- Fixed housing on top of a balancing arm's pedestal; the arm's spindle turns in it without end.
- Datum: its top face, depths downward.
- Two taper roller bearings 65 × 100 × 23, at 12 to 35 and 212 to 235 mm. A lip seal 80 × 100 × 10 lies above them. Below them is a slotted nut, 85 across and 15 thick, whose locking screw is reached from the side at 242.5 mm.
- A brake disc is screwed on top: six M8 on a 120 mm circle. A cap closes the foot: three M5 on a 112 mm circle.
- A 19 mm flange ring is welded round it, top at 191 mm. The pedestal's 124 mm bore, directly below the ring, must centre it.
- Bolt heads on a 188 mm circle surround it, so keep within 150 mm across.
- Load: 5.0 kN m of tipping that turns with the spindle, and 3.5 kN down. The bearings need grease.
- 150 a year.

The load turns with the spindle, so the outer rings are the ones that would creep. Their seats are bored to 99.96 mm for a press fit. A 90 mm waist between them leaves 5 mm shoulders for the rings.

The housing is turned from S355, which welds well to the flange ring. At 140 mm outside, the wall at the top seat is 20 mm, so each M8 thread has 6 mm of steel on both sides. The waist section sees at most 5.0 kN m / 223 cm³ = 22 MPa.

Below 191 mm the outside steps down to 123.9 mm. This spigot passes through the ring and centres in the pedestal with 0.1 mm of play. Its wall is still 12 mm, enough for the cap's M5 threads. The housing ends at 257 mm, below the nut.

Two 8 mm holes on opposite sides let a key reach the nut's locking screw. An M6 grease hole at 110 mm opens into the waist.

The part in CadQuery (millimetres):

```python
"""Slew housing."""

import math
import cadquery as cq

PITCH = {4: 0.7, 5: 0.8, 6: 1, 8: 1.25, 10: 1.5, 12: 1.75, 16: 2}
CORE = {4: 3.3, 5: 4.2, 6: 5, 8: 6.8, 10: 8.5, 12: 10.2, 16: 14}
TAP_DEPTH = {4: 12, 5: 10, 6: 12, 8: 18, 10: 24, 16: 34}  # blind, in steel
LEAD = 1  # lead-in chamfers
FLANGE_Z = 1300
FLANGE_T = 19
SPIGOT_D = 123.9


class SLEW:  # ISO 355 bearings 32013
    od = 100
    width = 23
    span = 223
    housing = 140
    waist = 90
    nut_h = 15
    pcd = 120
    screw = 8


SEAL_ROOM, NUT_ROOM = 12, 7
PRESSED = 0.04
KEY_D, KEY_ANGLES = 8, (15, 195)  # holes through which a key reaches the locking screw of a swivel's nut
DISC_SCREWS = 6
CAP_SCREWS = 3
SLEW_TOP, SLEW_CAP_PCD = 1510, 112
SLEW_NIPPLE = 110
GREASE_DEPTH = 30


def sin(degrees):
    return math.sin(math.radians(degrees))


def cos(degrees):
    return math.cos(math.radians(degrees))


def housing_length(s):
    return SEAL_ROOM + s.span + s.nut_h + NUT_ROOM


def tapped(places, d):
    """Blind threads, drilled three pitches deeper."""
    return places.cboreHole(CORE[d], d, TAP_DEPTH[d], TAP_DEPTH[d] + 3 * PITCH[d])


def facing(at, way, x_dir):
    """A workplane whose z points the given way."""
    return cq.Workplane(cq.Plane(origin=at, xDir=x_dir, normal=way))


def housing_inside(s):
    """The two bearing seats and the waist between their shoulders, from the sealed end down."""
    r, waist, end = (s.od - PRESSED) / 2, s.waist / 2, -housing_length(s)
    first, second = -SEAL_ROOM - s.width, -SEAL_ROOM - s.span + s.width
    return [(r + LEAD, 0), (r, -LEAD), (r, first), (waist, first), (waist, second), (r, second), (r, end + LEAD), (r + LEAD, end)]


r, spigot, end, seat = SLEW.housing / 2, SPIGOT_D / 2, -housing_length(SLEW), FLANGE_Z + FLANGE_T - SLEW_TOP
housing = (
    cq.Workplane("XZ")
    .polyline([*housing_inside(SLEW), (spigot - LEAD, end), (spigot, end + LEAD), (spigot, seat), (r, seat), (r, 0)])
    .close()
    .revolve(360, (0, 0, 0), (0, 1, 0))
)
housing = tapped(
    housing.copyWorkplane(cq.Workplane("XY")).polarArray(SLEW.pcd / 2, 0, 360, DISC_SCREWS),
    SLEW.screw,
)
housing = tapped(
    housing.copyWorkplane(facing((0, 0, end), (0, 0, -1), (1, 0, 0))).polarArray(SLEW_CAP_PCD / 2, 0, 360, CAP_SCREWS),
    5,
)

# Tapped for a nipple, and drilled on into the room between the bearings
housing = (
    housing.copyWorkplane(facing((0, r, -SLEW_NIPPLE), (0, 1, 0), (1, 0, 0)))
    .pushPoints([(0, 0)])
    .cboreHole(CORE[6], 6, TAP_DEPTH[6], GREASE_DEPTH)
)

# Key holes, level with the middle of the nut
key_z = -SEAL_ROOM - SLEW.span - SLEW.nut_h / 2
for a in KEY_ANGLES:
    housing = (
        housing.copyWorkplane(facing((spigot * cos(a), spigot * sin(a), key_z), (cos(a), sin(a), 0), (0, 0, 1)))
        .pushPoints([(0, 0)])
        .hole(KEY_D, 20)
    )

result = housing
```
